Near the outlet of a placing boom, a thin sheet sleeve, 285 mm outside with a 1.5 mm wall, ends square against a 4 mm steel plate. The plate's round edge is 305 mm in diameter and concentric with the sleeve. We need a reinforcement for the sleeve's end, so that the joint survives welding and site knocks. The joint carries about 0.6 kN m of bending from the outlet. Measured from the plate, an inspection hole in the sleeve begins at 346 mm and has to stay open. Rain and concrete splash reach the part. One goes on each boom, 60 a year.

Strength alone doesn't call for this part: 0.6 kN m on a 285 × 1.5 mm sleeve is only about 6 MPa. The trouble is the thin edge, which burns through easily beside a 4 mm plate and dents when it is knocked.

A band of 2 mm sheet round the outside brings the edge to 3.5 mm, which resists dents. The band also takes the plate's weld in place of the sleeve: it is thicker, and the sleeve behind it draws off some of the heat, so it burns through less easily. The inside diameter is 285.3 mm, just enough to slide on. Outside it measures 289.3 mm, which leaves a ledge of nearly 8 mm on the plate for the fillet. That fillet grips only the band, because the sleeve's edge lies behind 2 mm of sheet. So the band's other edge is first welded to the sleeve all round, which also keeps rain out of the gap between them.

It is 60 mm long and stays far from the inspection hole.

DC01 rolls easily and matches the light load. Bare, it would rust in the rain and splash, so it is painted together with the sleeve after welding. The blank is a plain laser-cut strip, rolled to a full circle and butt-welded along its seam.

The part in FreeCAD (millimetres):

```python
"""Head cuff."""

import FreeCAD as App
import Part
from FreeCAD import Vector

WELD_FIT = 0.3  # a hole is this much wider than what is welded into it


def cuff(d, length, play=WELD_FIT):
    """A band of sheet round a tube."""
    t = 2
    outer = Part.makeCylinder((d + play + 4) / 2, length)
    inner = Part.makeCylinder((d + play + 4) / 2 - t, length + 2, Vector(0, 0, -1))
    return outer.cut(inner)


LOWER_SLEEVE_D = 285
HEAD_CUFF = cuff(LOWER_SLEEVE_D, 60)

result = HEAD_CUFF
Part.show(result)
```
